Grease must stay inside the shoulder drive of a palletizing robot while its output turns. This ring sits on the reducer's fixed flange, which is the datum. From that face a 222 mm pilot with an O-ring stands 28 mm high, and the moving arm begins at 46 mm.

A 190 x 220 x 12 mm lip seal has to be held round the output's 190 mm running surface, at the end next to the arm. Sixteen M12 case screws on a 260 mm circle pass through and clamp the ring with about 46 kN each. The drum behind is 298 mm across. A 6 mm setting pin enters from the arm's side, 142 mm above the axis. Sixty are needed a year.

Everything that matters here is round and shares one axis, so the ring is turned from S355 and then drilled. Steel also stands the pressure under the M12 heads.

It is 298 mm outside, flush with the drum, and 44 mm thick, which leaves 2 mm to the moving arm. The 222 mm bore runs 29 mm deep, 1 mm more than the pilot. Its mouth opens at 30 degrees over 2.5 mm so that the O-ring is squeezed in and not cut. Beyond it a lip of 204 mm bore backs the seal and clears the 190 mm running surface by 7 mm all round. The seal's seat is 220 mm and 12 mm deep, with a 1 mm lead-in.

The screw heads sink 12.5 mm, just below the face, with 31.5 mm of steel under them. Their 20 mm counterbores leave 10 mm of wall to the seal's seat and 9 mm to the outside. The setting pin's hole is 12 mm deep.

The model, in build123d:

```python
"""Seal ring: z = 0 is its face on the reducer's flange, Z points to the arm, and Y points down."""

import math
from typing import NamedTuple
from build123d import *

LEAD_IN = 1
O_RING_LEAD, O_RING_ANGLE = 2.5, 30  # the mouth of a bore that an O-ring enters
ZERO_PIN_D = 6
CLEAR = {3: 3.4, 4: 4.5, 5: 5.5, 6: 6.6, 8: 9, 10: 11, 12: 13.5, 16: 17.5}
COUNTERBORE = {8: 14, 10: 17, 12: 20}


def polar(r, angle, about=(0, 0)):
    return about[0] + r * math.cos(math.radians(angle)), about[1] + r * math.sin(math.radians(angle))


def circle_of(pcd, count, start=None):
    """Evenly spaced places, the first half a pitch off X unless start says otherwise."""
    return [polar(pcd / 2, (180 / count if start is None else start) + k * 360 / count) for k in range(count)]


class Reducer(NamedTuple):
    """A two-stage cycloidal reducer: the output face is z = 0, the motor lies toward -z."""
    name: str
    outside: float
    pilot: float
    length: float
    neck: float
    flange: float
    case_pcd: float
    case_count: int
    case_bolt: int
    output: float
    output_pcd: float
    output_count: int
    output_bolt: int
    recess: float
    bore: float
    ratio: float
    grams: float

    @property
    def case_holes(self):
        return circle_of(self.case_pcd, self.case_count)

    @property
    def output_holes(self):
        return circle_of(self.output_pcd, self.output_count)

    @property
    def back(self):
        return -self.neck - self.flange

    @property
    def bearing_width(self):
        return round(self.length / 8)

    @property
    def bearing_levels(self):
        return -REDUCER_LIP - self.bearing_width, -self.length + REDUCER_LIP


SHOULDER_REDUCER = Reducer("cycloidal reducer RV-380N-185, 3724 Nm", 295, 222, 131, 32, 34, 260, 16, 12, 184, 140, 12, 16, 70, 37, 185, 44000)
REDUCER_LIP = 9
DRUM_D = 298
SEAL_RING_T, SEAL_RING_SINK, SEAL_RING_STEP, SEAL_RING_LIP_D, FOOT_SEAL = 44, 12.5, 29, 204, (190, 220, 12)
SHOULDER_ZERO_R, SHOULDER_ZERO_DEPTH = 142, 12  # the pin enters with the upper arm upright


def turn(outline, mode=Mode.ADD):
    """Revolves (radius, z) corners about Z; a third number chamfers that corner."""
    points = []
    for before, corner, after in zip(outline[-1:] + outline, outline, outline[1:] + outline[:1]):
        here = Vector(*corner[:2])
        points += [here + (Vector(*other[:2]) - here).normalized() * corner[2] for other in (before, after)] if len(corner) > 2 else [here]
    with BuildSketch(Plane.XZ) as section:
        with BuildLine():
            Polyline(*points, close=True)
        make_face()
    revolve(section.sketch, Axis.Z, mode=mode)


def rounds(places, d, start, end, on=Plane.XY, mode=Mode.ADD):
    """Cylinders square to a plane, from one level to another."""
    with BuildSketch(on.offset(min(start, end))) as discs:
        with Locations(*places):
            Circle(d / 2)
    extrude(discs.sketch, abs(end - start), mode=mode)


def holes(places, d, start, end, on=Plane.XY):
    rounds(places, d, start, end, on, Mode.SUBTRACT)


O_RING_FLARE = O_RING_LEAD * math.tan(math.radians(O_RING_ANGLE))
SHOULDER_ZERO = (0, -SHOULDER_ZERO_R)

outside, pilot, seat, lip, floor = DRUM_D / 2, SHOULDER_REDUCER.pilot / 2, FOOT_SEAL[1] / 2, SEAL_RING_LIP_D / 2, SEAL_RING_T - FOOT_SEAL[2]
with BuildPart() as ring:
    turn([(pilot + O_RING_FLARE, 0), (outside, 0), (outside, SEAL_RING_T, 2), (seat, SEAL_RING_T, LEAD_IN), (seat, floor), (lip, floor),
          (lip, SEAL_RING_STEP), (pilot, SEAL_RING_STEP), (pilot, O_RING_LEAD)])
    holes(SHOULDER_REDUCER.case_holes, CLEAR[12], 0, SEAL_RING_T)
    holes(SHOULDER_REDUCER.case_holes, COUNTERBORE[12], SEAL_RING_T - SEAL_RING_SINK, SEAL_RING_T)
    holes([SHOULDER_ZERO], ZERO_PIN_D, SEAL_RING_T - SHOULDER_ZERO_DEPTH, SEAL_RING_T)

result = ring.part
```
